Four of these in each drone, 400 a year, carry the motors outboard of the folding hinges. Measure from the inboard end.

- Hinge socket: bore 36.2, covering the first 43 mm, with four rivet holes for 3.2 rivets at 10 mm.
- Motor clamp: bore 36.2, from 213 mm to past the outer end; motor axis at 263. Two 4 mm dowels come down through the clamp at 223 and 301 and must locate in the tube.
- Leads run inside and leave upward at 190 through a 32 x 14 oval grommet.
- Lamp at the outer end, 319 mm: a plug of 32.7 diameter with an O-ring of 30.5 x 1.5.
- Load: 110 N upward and 5.2 N m about the motor's axis.
- Outdoors, in drizzle.
- Price is tight, and the shop can saw and drill but not laminate.

Stock phenolic laminate tube, 36 x 1.5 mm, fits both sockets and needs only sawing, drilling, a milled slot and one boring cut. That suits the price and the shop.

Bending is highest where the hinge socket ends: 110 N x 220 mm / 1,346 mm³ = 18 MPa, low for this laminate. Stiffness is the weaker side. At 7 GPa the motor rises 110 x 220³ / (3 x 7,000 x 24,234) = 2.3 mm from this tube alone. If that proves too much in flight, carbon-epoxy of the same size fits.

The lead slot and the dowel holes go through the top wall only, so the lower wall stays whole there. The dowel holes are 4.05 mm, a close fit, because they place the motor. The lamp end has a 15 degree lead-in, 1.4 mm long, so the O-ring isn't cut when it is pushed in.

CAD program (build123d, mm):

```python
"""Arm tube."""

import math
from build123d import *

HINGE_X = 320
MOTOR_X = 615
RING_LEAD_L, RING_LEAD_ANGLE = 1.4, 15  # ISO 3601-2 lead-in, wherever an O-ring is pushed over an edge
RING_LEAD = RING_LEAD_L * math.tan(math.radians(RING_LEAD_ANGLE))
TUBE_D = 36
TUBE_WALL = 1.5
OUTER_TO = 671
CABLE_SLOT_X, CABLE_SLOT = 542, (32, 14)
TONGUE_SEAT = 32
RIVET_AT = 42
RIVET_HOLE = 3.3
RIVET_TOP = 20
BOX_DOWELS = [(-40, 0), (38, 0)]
DOWEL_HOLE = 4.05
MIN_Z = (Align.CENTER, Align.CENTER, Align.MIN)


def sin(degrees):
    return math.sin(math.radians(degrees))


def cos(degrees):
    return math.cos(math.radians(degrees))


def polar(radius, degrees, across=0):
    return radius * cos(degrees) - across * sin(degrees), radius * sin(degrees) + across * cos(degrees)


def half_section(points, axis=Axis.Z):
    """The face to revolve about the axis, from (radius, place along the axis) corners."""
    corners = [(r, 0, a) if axis == Axis.Z else (a, r, 0) for r, a in points]
    return Face(Wire.make_polygon(corners))


def turned(points, axis=Axis.Z):
    return Solid.revolve(half_section(points, axis), 360, axis)


def rivet_places(along):
    """Four planes round a socket at that place along X, facing outward."""
    return [Plane((along, *polar(RIVET_TOP, a)), z_dir=(0, *polar(1, a))) for a in (0, 90, 180, 270)]


def tube_along_x(length):
    return turned([(TUBE_D / 2 - TUBE_WALL, 0), (TUBE_D / 2, 0), (TUBE_D / 2, length), (TUBE_D / 2 - TUBE_WALL, length)], Axis.X)


OUTER_FROM = HINGE_X + TONGUE_SEAT
OUTER_L = OUTER_TO - OUTER_FROM
TUBE_MOUTH = [(TUBE_D / 2 - TUBE_WALL + RING_LEAD, OUTER_L), (TUBE_D / 2 - TUBE_WALL, OUTER_L - RING_LEAD_L)]  # for the lens's greased O-ring

with BuildPart() as part:
    add(tube_along_x(OUTER_L))
    revolve(half_section([(0, OUTER_L), *TUBE_MOUTH, (0, OUTER_L - RING_LEAD_L)], Axis.X), Axis.X, mode=Mode.SUBTRACT)
    with Locations(*rivet_places(RIVET_AT - TONGUE_SEAT)):
        Hole(RIVET_HOLE / 2, 6)
    with BuildSketch():
        with Locations((CABLE_SLOT_X - OUTER_FROM, 0)):
            SlotOverall(*CABLE_SLOT)
    extrude(amount=TUBE_D, mode=Mode.SUBTRACT)
    with Locations(*[(MOTOR_X + x - OUTER_FROM, y) for x, y in BOX_DOWELS]):
        Cylinder(DOWEL_HOLE / 2, TUBE_D, align=MIN_Z, mode=Mode.SUBTRACT)

result = part.part
```
